A rotary table has to report its home position once a turn. Design the target that its inductive sensor sees.

The target hangs under a gear wheel that turns at up to 100 rpm. Take the wheel's axis and its flat underside as datum. Two M3 threads are in that underside, 34 mm from the axis and 12 mm apart, square to the radius. The wheel's hub has a radius of 29 mm. The sensor is a flush M8 type with 2 mm range on steel; it points at the axis, 11 mm below the underside, with its face 44 mm out, and should work at a 1 mm gap. A fixed bracket begins 45.8 mm from the axis, so the target may not reach that far. Some gear grease will land on it. One per unit, 300 a year.

The sensor's range is quoted on steel, so the flag is 2 mm DC01, laser cut with one bend, then zinc plated against rust. No load matters at 100 rpm.

The leg's outer face is 43 mm from the axis, for the 1 mm gap. It is 12 mm wide, more than the 8 mm sensor, and hangs 16 mm down, 1 mm past the sensor's lower edge. Its outer corners pass at a radius of 43.4 mm, 2.4 mm inside the fixed bracket.

The foot points inward and ends 30 mm from the axis, 1 mm from the hub. Two holes at 12 mm pitch don't fit in a 12 mm strip, so the foot widens to 20 mm, which leaves at least 1.8 mm of metal round each 3.4 mm hole.

CAD program (FreeCAD, mm):

```python
"""Home flag."""

import math

import FreeCAD as App
import Part
from FreeCAD import Vector

CLEARANCE = {3: 3.4, 4: 4.5, 5: 5.5}
SHEET, BEND_R = 2, 1
BEND_OUT = BEND_R + SHEET
FLAG_HEEL, FLAG_REACH, FLAG_DROP, FLAG_FOOT_W, FLAG_W, FLAG_NECK, FLAG_TAPER = 30, 43, 16, 20, 12, 4, 4
FLAG_FOOT = [(-FLAG_NECK, FLAG_W / 2), (-FLAG_NECK - FLAG_TAPER, FLAG_FOOT_W / 2), (FLAG_HEEL - FLAG_REACH, FLAG_FOOT_W / 2)]
FLAG_SCREW_X, FLAG_PITCH = 34, 12
FLAG_SCREWS = [(-FLAG_SCREW_X, side * FLAG_PITCH / 2) for side in (-1, 1)]


def angle_section(foot, drop):
    """A bent strip, seen along y: the outer corner at the origin, the foot toward -x, the leg toward -z."""
    inner_mid = -BEND_OUT + BEND_R * math.sqrt(0.5)
    outer_mid = -BEND_OUT + BEND_OUT * math.sqrt(0.5)
    foot_top, foot_bottom = Vector(-BEND_OUT, 0, 0), Vector(-BEND_OUT, 0, -SHEET)
    leg_inside, leg_outside = Vector(-SHEET, 0, -BEND_OUT), Vector(0, 0, -BEND_OUT)
    return Part.Face(Part.Wire([
        Part.makePolygon([foot_top, Vector(-foot, 0, 0), Vector(-foot, 0, -SHEET), foot_bottom]),
        Part.Arc(foot_bottom, Vector(inner_mid, 0, inner_mid), leg_inside).toShape(),
        Part.makePolygon([leg_inside, Vector(-SHEET, 0, -drop), Vector(0, 0, -drop), leg_outside]),
        Part.Arc(leg_outside, Vector(outer_mid, 0, outer_mid), foot_top).toShape(),
    ]))


half = [(0, FLAG_W / 2), *FLAG_FOOT]
section = angle_section(FLAG_REACH - FLAG_HEEL, FLAG_DROP)
flag = section.translated(Vector(0, -FLAG_FOOT_W / 2, 0)).extrude(Vector(0, FLAG_FOOT_W, 0))

points = [Vector(x, y, 0) for x, y in half + [(x, -y) for x, y in reversed(half)]]
outline = Part.Face(Part.makePolygon(points + points[:1]))
flag = flag.common(outline.extrude(Vector(0, 0, -FLAG_DROP)))

for x, y in FLAG_SCREWS:
    flag = flag.cut(Part.makeCylinder(CLEARANCE[3] / 2, 2 * SHEET, Vector(-x - FLAG_REACH, y, -1.5 * SHEET)))

result = flag.removeSplitter()
Part.show(result)
```
